The top of the arm's base joint needs a lid. Under it are the drive's circuit board and the hose's swivel, which end 15 below the housing's rim, so nothing pushes up into the lid. The housing is 196 outside with a 170 bore, and has four M4 threads, 9 deep, on a 183 circle in its flat rim.

With the arm folded for transport, this is the highest point of a hired-out machine: things will be dropped and leaned on it. The arm is rated IP54, and a fitter takes the lid off to get at the board. 300 a year.

Knocks and a proper seal both speak for metal. At this volume a round lid is quickest turned from 6061 bar, with the screw holes milled and the outside painted.

A spigot of 169.9 reaches 6 into the housing and centres the lid. It carries a groove 2 wide, turned down to 167.6, for a 1.5 mm O-ring. In the 170 bore the ring is squeezed from 1.5 to 1.2, a fifth, and it seals on the bore whether or not the screws are evenly tight.

The lid matches the housing's 196 and stands 30 high. The inside is hollowed to 163, which leaves a 5 mm top and a thick rim that holds the screws. Their heads sit 25 down in 8 mm holes, out of harm's way, so M4 x 12 is long enough. The outer edge is rounded by 8, so that a blow glances off.

The part in FreeCAD (millimetres):

```python
"""Base cap."""

import FreeCAD as App
import Part
from FreeCAD import Vector
from math import cos, pi, radians, sin, sqrt

CAP_SPIGOT, CORD = 6, 1.5
CLEAR = 4.5
COUNTERBORE = 8

radius = 98
cap_h = 30
cap_bore = 170
screw = 4


def circle(diameter, count, start=0):
    return [(diameter / 2 * cos(a), diameter / 2 * sin(a)) for a in (radians(start + 360 * i / count) for i in range(count))]


def line(*points):
    return Part.makePolygon([Vector(x, 0, z) for x, z in points]).Edges


def rounded(x, z, k):
    """A quarter round of radius k in the profile's upper outer corner (x, z)."""
    leg = k * (1 - sqrt(0.5))
    return Part.Arc(Vector(x - k, 0, z), Vector(x - leg, 0, z - leg), Vector(x, 0, z - k)).toShape()


def cap_ring_d():
    """The bottom of the O-ring's groove: it is squeezed by a fifth."""
    return cap_bore - 1.6 * CORD


def make_cap():
    r, h, spigot, groove = radius, cap_h, cap_bore / 2 - 0.05, cap_ring_d() / 2
    inner = cap_bore / 2 - 3.5
    floor = h - 5
    profile = [
        *line((0, floor), (inner - 2, floor)),
        rounded(inner, floor, 2),
        *line(
            (inner, floor - 2),
            (inner, -CAP_SPIGOT),
            (spigot - 0.5, -CAP_SPIGOT),
            (spigot, -CAP_SPIGOT + 0.5),
            (spigot, -4),
            (groove, -4),
            (groove, -2),
            (spigot, -2),
            (spigot, 0),
            (r - 0.4, 0),
            (r, 0.4),
            (r, h - 8),
        ),
        rounded(r, h, 8),
        *line((r - 8, h), (0, h), (0, floor)),
    ]
    cap = Part.Face(Part.Wire(profile)).revolve(Vector(0, 0, 0), Vector(0, 0, 1), 360)

    sink = h - screw - 1
    holes = []
    for x, y in circle(radius + cap_bore / 2, 4, 45):
        holes.append(Part.makeCylinder(CLEAR / 2, h + 1, Vector(x, y, -0.5)))
        holes.append(Part.makeCylinder(COUNTERBORE / 2, sink + 0.5, Vector(x, y, h - sink)))
    return cap.cut(holes)


result = make_cap()
Part.show(result)
```
